What closes the top of a spiral ball track? This piece does: it carries the last stretch of track, stops balls leaving the upper end and caps the column. Balls are 40 to 40.6 mm and 2.7 g.

Datum: column axis, z 0 at the joint below, angles from the track's low end; mm. The track arrives at 0°, at 45 radius, with its rim at z 0, and goes on clockwise at 0.2 a degree. The trough below has 22.5 radius, centred 1 above its rim, and tongues under this piece's end.

The column below is 37.2 across. Its spigot is 33.9 across and 13 tall, narrowing 0.8° a side, with a 3 × 0.8 key at 0° and sprung barbs, 0.44 proud and 2 to 2.5 above the shoulder, at 90°, 210° and 330° counterclockwise from above.

The whole launcher, 5.6 N, may be lifted by this piece, and a hand may press it with 110 N. It must pull off by hand and stay below z 59. Yearly need: 50,000.

Lifting and pressing both go through the hub, while the trough carries a ball or two, or a finger on its rim. I mould both as one piece in PP, parted along the helix and round the closed end.

The trough runs for 67°. Then its outer half is swung round the track's middle, which forms a cup of the same 22.5 mm radius, so a ball placed at the top cannot roll off the end. The cup keeps climbing, and a ball in it runs back down.

The hub is a 38 mm cap, 19 mm high, with a 1.8 mm roof. Its bore is 17.2 mm deep and the spigot 13 mm, so the cap lands on the column's shoulder and not on the spigot's end; 110 N there is under 1 MPa. A keyway sets the angle, and three 0.2 mm notches take the barbs and strip from the core. A low disc, 19 mm across, stands on the top.

The model, in build123d:

```python
"""Top ramp."""

import math
from build123d import *

WINDOW_LEAN, STEP_LEAN = 3, 5  # degrees, where a mould's halves shut on each other: in windows, and at steps of the parting
WINDOW_SLOPE, STEP_SLOPE = (math.tan(math.radians(lean)) for lean in (WINDOW_LEAN, STEP_LEAN))


def polar(centre, radius, angle):
    return centre[0] + radius * math.cos(math.radians(angle)), centre[1] + radius * math.sin(math.radians(angle))


HUB_R, RISE, CAP_H, CAP_DISC_D = 19, 36, 19, 19
SPIGOT_R = 17
SPIGOT_H = 13
CONE = math.tan(math.radians(0.8))  # the column's spigot enters a matching taper, and the hub stops on its shoulder
CATCH_ANGLES = (30, 150, 270)
CATCH_W = 6.4
BARB_Z = 1.6
NOTCH = 0.2  # shallow enough to strip from the core; the barbs press on their floors
KEY_W, KEY_T = 3, 0.8
TOP_SPAN = 67
END_SLOPE = 0.26
CLIMB = RISE / 180  # mm a degree
TRACK_R, TROUGH_R, TROUGH_WALL, TROUGH_LIFT = 45, 22.5, 1.5, 1  # the trough's arc has its centre TROUGH_LIFT above the rim
KEEL_T = 2.7
RAMP_WALLS = [(22, 2.2), (56, 3), (90, KEEL_T), (130, 2)]
LIP_R = 72
LIP_T = 2.4
TOP_HOLE_START = 22
HOLE_STEP = 41
HOLES = [(58, 16, 7), (32.5, 9, 5.5)]  # radius from the column, half length, half width
HOLE_ROUND = 0.5  # on the lower edge of the outer holes, which meet the wall at a slant
STEP_LAND = 0.5
UP = (Align.CENTER, Align.CENTER, Align.MIN)


def taper(at, z0, z1, r0, r1=None, mode=Mode.ADD):
    """An upright cylinder or cone, r0 at z0 and r1 at z1."""
    (low, r_low), (high, r_high) = sorted([(z0, r0), (z1, r0 if r1 is None else r1)])
    with Locations((*at, low)):
        if r_low == r_high:
            Cylinder(r_low, high - low, align=UP, mode=mode)
        else:
            Cone(r_low, r_high, high - low, align=UP, mode=mode)


def turned(points, at=(0, 0)):
    """The solid of a (radius, z) outline about an upright axis."""
    with BuildPart() as solid:
        with BuildSketch(Plane.XZ):
            Polygon(*points, align=None)
        revolve(axis=Axis.Z)
    return solid.part.moved(Location(at))


def key(play):
    with BuildPart() as bar:
        with BuildSketch():
            Rectangle(2 * (KEY_T + play), KEY_W + 2 * play)
        extrude(amount=SPIGOT_H - 1.5 + 5 * play, taper=1)
    return bar.part


def radial_bar(width, z0, z1, lean=1):
    """A bar across the spigot's wall on +x, this wide at z0, and wider toward z1 by this lean a side."""
    with BuildPart() as bar:
        with BuildSketch(Plane.XY.offset(z0)):
            with Locations((SPIGOT_R, 0)):
                Rectangle(7, width)
        extrude(amount=z1 - z0, taper=-lean)
    return bar.part


def barb_ring(height):
    """A barb's section turned all round: an 18 degree lead-in above, and below it a 45 degree flank that lets go."""
    root, crest = SPIGOT_R - 0.15, SPIGOT_R + height
    return turned([(root, BARB_Z + 2.4), (crest, BARB_Z + 1.95 - 3 * height), (crest, BARB_Z + height), (root, BARB_Z - 0.15)])


def wound(section, start, end, climb=CLIMB):
    """A (radius, z) section swept up the spiral between two angles, counted clockwise from +x, where z is the section's own."""
    with BuildPart() as solid:
        with BuildLine() as path:
            Helix(360 * climb, (end - start) * climb, TRACK_R, lefthand=True)
        sweep(Plane.XZ * section, path.line, is_frenet=True)
    return solid.part.moved(Location((0, 0, start * climb), -start))


def trough_arc(radius, z):
    """The inner, lowest and outer points of an arc about the trough's centre that ends at height z."""
    half = math.sqrt(radius ** 2 - (TROUGH_LIFT - z) ** 2)
    return (TRACK_R - half, z), (TRACK_R, TROUGH_LIFT - radius), (TRACK_R + half, z)


def trough_section():
    """The trough with its rolled rim, its ledge on the hub, and the skin below the ledge that gives the hub its draft there."""
    inside, outside = trough_arc(TROUGH_R, 0), trough_arc(TROUGH_R + TROUGH_WALL, -LIP_T)
    with BuildSketch() as section:
        with BuildLine():
            ThreePointArc(*inside)
            Polyline(inside[2], (LIP_R, 0), (LIP_R, -LIP_T), outside[2])
            Spline(outside[0], *(polar((TRACK_R, TROUGH_LIFT), TROUGH_R + wall, 180 + angle) for angle, wall in RAMP_WALLS), outside[2])
            Polyline(outside[0], (HUB_R + 0.5, -LIP_T), (HUB_R + 0.1, -RISE - 2), (HUB_R - 0.8, -RISE - 2), (HUB_R - 0.8, 0), inside[0])
        make_face()
        for corner, radius in (((LIP_R, 0), 1.5), ((LIP_R, -LIP_T), 0.6), (inside[0], 1.5), (inside[2], 1)):
            fillet(section.vertices().sort_by_distance(corner)[0], radius)
    return section.sketch


def patch(r0, r1, z0, z1):
    with BuildSketch() as section:
        with Locations((r0, z0)):
            Rectangle(r1 - r0, z1 - z0, align=Align.MIN)
    return section.sketch


def hub_bore(top):
    """(radius, z) points down the bore to its lead-in."""
    return [*((SPIGOT_R - z * CONE, z) for z in (top, 0.5)), (SPIGOT_R + 0.5, 0)]


def lower_rim(wall):
    """The edges in which a hole's wall meets the trough's underside."""
    return min(Wire.combine(wall.edges().filter_by(GeomType.BSPLINE)), key=lambda rim: rim.bounding_box().min.Z).edges()


def pierced_trough(span, pairs, start, end=None):
    with BuildPart() as trough:
        add(wound(trough_section(), 0, span))
        if end:
            add(end)
        taper((0, 0), -2 * RISE, 0, HUB_R + 0.7, mode=Mode.SUBTRACT)
        with BuildSketch(Plane.XY.offset(-RISE)):
            for k in range(pairs):
                for radius, length, width in HOLES:
                    with PolarLocations(radius, 1, -start - k * HOLE_STEP):
                        Ellipse(width, length)
        extrude(amount=3 * RISE, mode=Mode.SUBTRACT)
        outer_holes = [face for face in trough.faces().filter_by(GeomType.EXTRUSION) if math.hypot(face.center().X, face.center().Y) > TRACK_R]
        fillet([edge for wall in outer_holes for edge in lower_rim(wall)], HOLE_ROUND)
    return trough.part


def keyway_and_notches():
    notch = barb_ring(NOTCH) & radial_bar(CATCH_W + 1, SPIGOT_H, 0)
    add(key(0.1).moved(Pos(SPIGOT_R, 0, 0)), mode=Mode.SUBTRACT)
    for angle in CATCH_ANGLES:
        add(notch.moved(Rot(0, 0, angle + 180)), mode=Mode.SUBTRACT)


def hub_skin():
    return trough_section() & patch(0, HUB_R + 0.6, -100, -1)


def round_end(section, skin=None):
    """The outer half of a trough's section, swung round the track's middle and climbing on, to close the top ramp; the hub's skin runs on under its rim, as far as the parting's step."""
    with BuildPart() as cup:
        if skin:
            reach = LIP_R - TRACK_R + STEP_LAND
            revolve(Plane.XZ * skin, -Axis.Z, 45)
            taper((TRACK_R, 0), 0, -2 * RISE, reach, reach + 2 * RISE * STEP_SLOPE, Mode.INTERSECT)
        revolve(Plane.XZ * (section & patch(TRACK_R, 2 * LIP_R, -100, 10)), Axis((TRACK_R, 0, 0), (0, 0, -1)), 180)
    climbing = Matrix([[1, 0, 0, 0], [0, 1, 0, 0], [0, -END_SLOPE, 1, 0]])
    return cup.part.transform_geometry(climbing).moved(Location((0, 0, TOP_SPAN * CLIMB), -TOP_SPAN))


with BuildPart() as ramp:
    with BuildSketch(Plane.XZ) as section:
        Polygon((HUB_R, 0), (HUB_R - 0.4, CAP_H), (CAP_DISC_D / 2, CAP_H), (CAP_DISC_D / 2 - 1, CAP_H + 0.9), (0, CAP_H + 0.9), (0, CAP_H - 0.9),
                (CAP_DISC_D / 2 - 2, CAP_H - 0.9), (CAP_DISC_D / 2 - 1, CAP_H - 1.8), *hub_bore(CAP_H - 1.8), align=None)
        fillet(section.vertices().sort_by_distance((HUB_R, CAP_H))[0], 1.2)
    revolve(axis=Axis.Z)
    add(pierced_trough(TOP_SPAN, 2, TOP_HOLE_START, round_end(trough_section(), hub_skin())))
    keyway_and_notches()

result = ramp.part
```
